People hit emergency stops with a fist; count on 300 N. On our robot the button sits in a panel of formed ABS only 3 mm thick, and needs something behind it to spread the blow.

Datum is the button's axis, square to the panel. The button has a 22 mm threaded barrel, a 28 mm head outside, and a nut 27 mm across flats inside, which clamps panel and backing together. The panel's hole is 22.5 mm. Its inner face is slightly hollow, with radii of about 3.5 m across and 2.5 m along. Seals under the panel's edges begin 64 mm to each side. The panel is painted outside, so nothing may show there. Indoors, room temperature. Quantity: 300 a year.

The head alone would press on an edge of π × 28 = 88 mm. A disc of 70 mm carries the load out to an edge of 220 mm, and keeps 29 mm away from the seals.

I make it of ABS, like the panel, so that one adhesive suits both and they expand alike. A disc 3 mm thick doubles the wall. Bonded together, the two act as one plate of about 6.3 mm, with roughly a quarter of the bending stress of the panel alone.

The disc can stay flat. Over its 35 mm radius the panel is hollow by at most 35² / (2 × 2,500) = 0.25 mm, which the glue fills. It is therefore simply sawn from 70 mm rod and drilled 22.5 mm for the barrel. No tool is needed for 300 a year. The bond leaves no mark on the painted side, and the button's nut clamps the pair as well.

CAD program (build123d, mm):

```python
"""Button backing."""

from build123d import *

BUTTON_HOLE = 22.5
WALL = 3
BACKING_D = 70


def outline_of(points, plane=Plane.XY, r=0):
    """A polygon, drawn anticlockwise, with rounded corners."""
    turn = sum(a[0] * b[1] - b[0] * a[1] for a, b in zip(points, points[1:] + points[:1]))
    with BuildSketch(plane) as outline:
        Polygon(*(points if turn > 0 else points[::-1]), align=None)
        if r:
            fillet(outline.vertices(), r)
    return outline.sketch


def turned(profile, mode=Mode.ADD):
    """Revolves (diameter, z) points about Z."""
    revolve(outline_of([(d / 2, z) for d, z in profile], Plane.XZ), Axis.Z, mode=mode)


d = BACKING_D
bore = BUTTON_HOLE
length = WALL

with BuildPart() as part:
    turned([(bore, 0), (d, 0), (d, length), (bore, length)])

result = part.part
```
